Each end of a carriage needs a cover that also passes on the drive's thrust: 800 a year, ideally one design for both ends. Datum: the drive axis, y across, z up.

- Carriage end: 170 mm wide, z 4 to 70. M5 screws at y ±78.5, z 11.
- M10 screws at y ±35, z 56 pull on the nut carrier inside with 7.5 kN each. Heads are 16 mm across and 6.5 high.
- The carriage's nut slots open here: M10 square nuts (17 x 5) at y ±58.5 in the top, M6 ones at z 60 and 40 in the sides.
- An 80 mm square beam passes through, with 12 mm rods at y ±36.75, z 20.
- Each rod gets a felt 16 mm high and 5 thick reaching out to y 70, with a 6 mm drive-in oiler at y 64.
- A grease nipple M6 at y 20, z 45.5 feeds a 5 mm pipe end behind it.

At the end of the stroke the outer face hits a flat end block, 102 mm square about the axis. A T-slot in the block's top at y 20, reaching down to z 41, takes the nipple, which stands 10 mm proud.

Because the outer face is the stop, the M10 screw heads are sunk flush; the M5 heads are too, though like the oilers, which stand 0.8 mm proud, they lie outside the block. That leads to a 12 mm plate of 6061: 6.5 mm for the M10 head and 5.5 mm under it. The head bears on about 106 mm², so 7.5 kN presses with 71 MPa.

The plate is milled from both sides and anodised black. Its inside stays 1 mm from beam and rods, and 0.8 mm from the beam's corners, which are rounded to 1.5 mm. The nut slots run through it so that nuts can be slid in from the end. A cutter leaves 1.6 mm radii in their corners, where a square nut would catch, so the room for the nut is 0.6 mm larger all round than in the carriage's.

The felt pockets are 4.4 mm deep in the back, so the carriage squeezes the 5 mm felt and holds it; the oiler holes open into them. The grease hole is tapped M6 for 7 mm at the front and takes the pipe at the back. Turned round, the same plate fits the other end, where a plug closes that hole.

The part in FreeCAD (millimetres):

```python
"""End plate. The outer face is at x = 0, the back toward +x."""

import math
import FreeCAD as App
import Part
from FreeCAD import Vector

EDGE = 0.3
CLEARANCE = {5: 5.5, 10: 11}
FRAME = 80
PROFILE_R = 1.5
GRID = 20  # the rods' height, and the grease hole's distance off centre
ROD_D, ROD_Y = 12, 36.75
DIE_R = 0.5  # radius of the slots' lips and of the inside's lower edges
CARRIAGE_W = 170
CARRIAGE_TOP = 70
CARRIAGE_BOTTOM = 4
CARRIAGE_R = 1.5
TOP_SLOT_Y = 58.5
TOP_SLOT = dict(mouth=10.4, lip=4, wide=17.5, deep=10.3, edge=1)  # for DIN 562 M10 square nuts
SIDE_SLOT_Z = (60, 40)
SIDE_SLOT = dict(mouth=6.4, lip=2.5, wide=11, deep=6.5, edge=0.5)  # for DIN 562 M6 square nuts
PLATE_T, PLATE_GAP = 12, 1
PLATE_ROOT_R, PLATE_SLOT_EASE = 1.6, 0.6  # the plate's slots keep the cutter's radius, and are cut this much larger all round so that the nuts pass
BIG_SCREW = dict(y=35, z=56, high=6.5, cbore=16.5)  # DIN 6912 M10
SMALL_SCREW = dict(y=78.5, z=11, high=5, cbore=9)  # ISO 4762 M5
OILER_Y = 64
OILER_D = 6
FELT_H = 16
FELT_Y = 70
FELT_R = 4
FELT_POCKET = 4.4
NIPPLE_Z = 45.5  # in line with a slot of the end block, which takes the nipple at the end of the stroke
NIPPLE_THREAD = 7
PIPE_END_D = 5
SIDES = (1, -1)
AXIS = Vector(1, 0, 0)


def pair(y, z):
    return [(y, z), (-y, z)]


def rounded(corners):
    """A face at x = 0 through corners (y, z, radius)."""
    points = [Vector(0, y, z) for y, z, radius in corners]
    bends = []
    for i, (y, z, radius) in enumerate(corners):
        corner = points[i]
        if not radius:
            bends.append((corner,))
            continue
        back = (points[i - 1] - corner).normalize()
        ahead = (points[(i + 1) % len(points)] - corner).normalize()
        half = back.getAngle(ahead) / 2
        reach = radius / math.tan(half)
        middle = (back + ahead).normalize() * (radius / math.sin(half) - radius)
        bends.append((corner + back * reach, corner + middle, corner + ahead * reach))
    edges = []
    for i, bend in enumerate(bends):
        edges.append(Part.LineSegment(bends[i - 1][-1], bend[0]).toShape())
        if len(bend) == 3:
            edges.append(Part.Arc(*bend).toShape())
    return Part.Face(Part.Wire(edges))


def mirrored(half):
    return half + [(-u, v, radius) for u, v, radius in reversed(half)]


def slot_corners(mouth, lip, wide, deep, edge, root=DIE_R):
    """A T-slot that opens toward +z in a face at z = 0."""
    flare = mouth / 2 + edge + 1
    return mirrored([(flare, 2, 0), (flare, 0, 0), (mouth / 2, 0, edge), (mouth / 2, -lip, DIE_R), (wide / 2, -lip, root), (wide / 2, -deep, root)])


def eased(ease, mouth, lip, wide, deep, edge):
    return dict(mouth=mouth + ease, lip=lip - ease, wide=wide + 2 * ease, deep=deep + ease, edge=edge)


def slot_places(ease):
    """Each T-slot of the carriage, larger by ease: its sizes, the middle of its mouth, and how it is turned."""
    top = [(eased(ease, **TOP_SLOT), (side * TOP_SLOT_Y, CARRIAGE_TOP), 0) for side in SIDES]
    return top + [(eased(ease, **SIDE_SLOT), (side * CARRIAGE_W / 2, z), -90 * side) for side in SIDES for z in SIDE_SLOT_Z]


def carriage_outline(arch):
    """The inverted U, without slots; arch is one half of its inside, from the middle down."""
    return rounded(mirrored(arch + [(CARRIAGE_W / 2, CARRIAGE_BOTTOM, CARRIAGE_R), (CARRIAGE_W / 2, CARRIAGE_TOP, CARRIAGE_R)]))


def felt_corners(start, side):
    low, high = GRID - FELT_H / 2, GRID + FELT_H / 2
    return [(side * start, low, 0), (side * FELT_Y, low, FELT_R), (side * FELT_Y, high, FELT_R), (side * start, high, 0)]


def drilling(d, depth, y, z):
    """A hole's cylinder, from the outer face inward."""
    return Part.makeCylinder(d / 2, depth, Vector(0, y, z), AXIS)


def countersink(d, x, y, z, direction):
    """A 90 degree countersink that widens a hole by EDGE all round."""
    return Part.makeCone(d / 2 + EDGE, d / 2, EDGE, Vector(x, y, z), direction)


gap = FRAME / 2 + PLATE_GAP
plate = carriage_outline([(gap, gap, 2 * PROFILE_R), (gap, CARRIAGE_BOTTOM, DIE_R)]).extrude(AXIS * PLATE_T)
for y, z in pair(ROD_Y, GRID):
    plate = plate.cut(drilling(ROD_D + 2 * PLATE_GAP, PLATE_T, y, z))

for sizes, (y, z), angle in slot_places(PLATE_SLOT_EASE):
    slot = rounded(slot_corners(**sizes, root=PLATE_ROOT_R)).extrude(AXIS * PLATE_T)
    slot.Placement = App.Placement(Vector(0, y, z), App.Rotation(AXIS, angle))
    plate = plate.cut(slot)

for side in SIDES:  # felt pockets
    pocket = rounded(felt_corners(ROD_Y, side)).extrude(AXIS * FELT_POCKET)
    plate = plate.cut(pocket.translated(Vector(PLATE_T - FELT_POCKET, 0, 0)))

for size, screw in ((10, BIG_SCREW), (5, SMALL_SCREW)):
    for y, z in pair(screw["y"], screw["z"]):
        plate = plate.cut(drilling(CLEARANCE[size], PLATE_T, y, z))
        plate = plate.cut(drilling(screw["cbore"], screw["high"], y, z))

for y, z in pair(OILER_Y, GRID):
    plate = plate.cut(drilling(OILER_D, PLATE_T, y, z))
    plate = plate.cut(countersink(OILER_D, 0, y, z, AXIS))

plate = plate.cut(drilling(PIPE_END_D, PLATE_T, GRID, NIPPLE_Z))
plate = plate.cut(drilling(6, NIPPLE_THREAD, GRID, NIPPLE_Z))
plate = plate.cut(countersink(PIPE_END_D, PLATE_T, GRID, NIPPLE_Z, -AXIS))

result = plate.removeSplitter()
Part.show(result)
```
